At the back of each wrist joint of a welding robot, a loose cover disc has to be held down so that it can be taken off for service. The disc is Ø68.4 and 2 mm thick and lies on the housing's end face, which is Ø80 outside and has four M2 threads on Ø73.6, at 45° to the joint's main axes. An O-ring round the disc's spigot does the sealing, so no clamping force is needed for that, but warm air inside may push outward with 0.1 bar on Ø65. Spatter and sleeves brush past it. The year's need is 600.

A ring round the disc's rim does the job and leaves the disc plain. It is turned from 6061-T6 tube, which wastes little on such a thin hoop, then drilled and painted.

The outside is Ø80, flush with the housing, with a 0.7 mm chamfer so that sleeves slide over it. A rebate of Ø68.8 x 2 mm takes the disc with 0.2 mm of play all round. Above it a lip 1 mm thick reaches in to Ø65 and covers the disc's rim by 1.7 mm. The air's push is 0.01 x 3,318 = 33 N, spread over the whole lip, so 1 mm is plenty.

That makes the ring 3 mm high, enough to sink the heads of four M2 countersunk screws. Between screw hole and rebate 1.2 mm of metal remains, but the countersinks, Ø5.1 at the face, come within 0.6 mm of the rebate's corner. Even if the lip held only there, on 5 mm at each screw, a quarter of the push with a lever of 1.9 mm would bend it with 8.3 x 1.9 / (5 x 0.6² / 6) = 53 MPa, against a yield of 240, so that is enough. Outward the countersinks just run into the chamfer, and the edge there is broken before painting.

CAD program (CadQuery, mm):

```python
"""Small cap ring. z = 0 lies on the housing's end face, and z points outward, away from the joint's output."""

import cadquery as cq

barrel = 40  # radius of the housing
ring_h = 3
ring_bore = 32.5
cap = (36.8, 2, 6)  # cap screws: radius, thread, length

DISC_T = 2
CLEAR = {2: 2.4, 2.5: 2.9, 3: 3.4, 4: 4.5, 5: 5.5, 6: 6.6, 8: 9}
SUNK_HEAD, SUNK_DEEP = 2.24, 0.3

disc_radius = ring_bore + 1.7
rebate = disc_radius + 0.2
cap_ring_section = [
    (rebate, 0),
    (barrel, 0),
    (barrel, ring_h - 0.7),
    (barrel - 0.7, ring_h),
    (ring_bore + 0.4, ring_h),
    (ring_bore, ring_h - 0.4),
    (ring_bore, DISC_T),
    (rebate, DISC_T),
]
sink = round(SUNK_HEAD * cap[1] + 2 * SUNK_DEEP, 1)

result = (
    cq.Workplane("XZ")
    .polyline(cap_ring_section)
    .close()
    .revolve(360, (0, 0, 0), (0, 1, 0))
    .copyWorkplane(cq.Workplane("XY", origin=(0, 0, ring_h)))
    .polarArray(cap[0], 45, 360, 4)
    .cskHole(CLEAR[cap[1]], sink, 90)
)
```
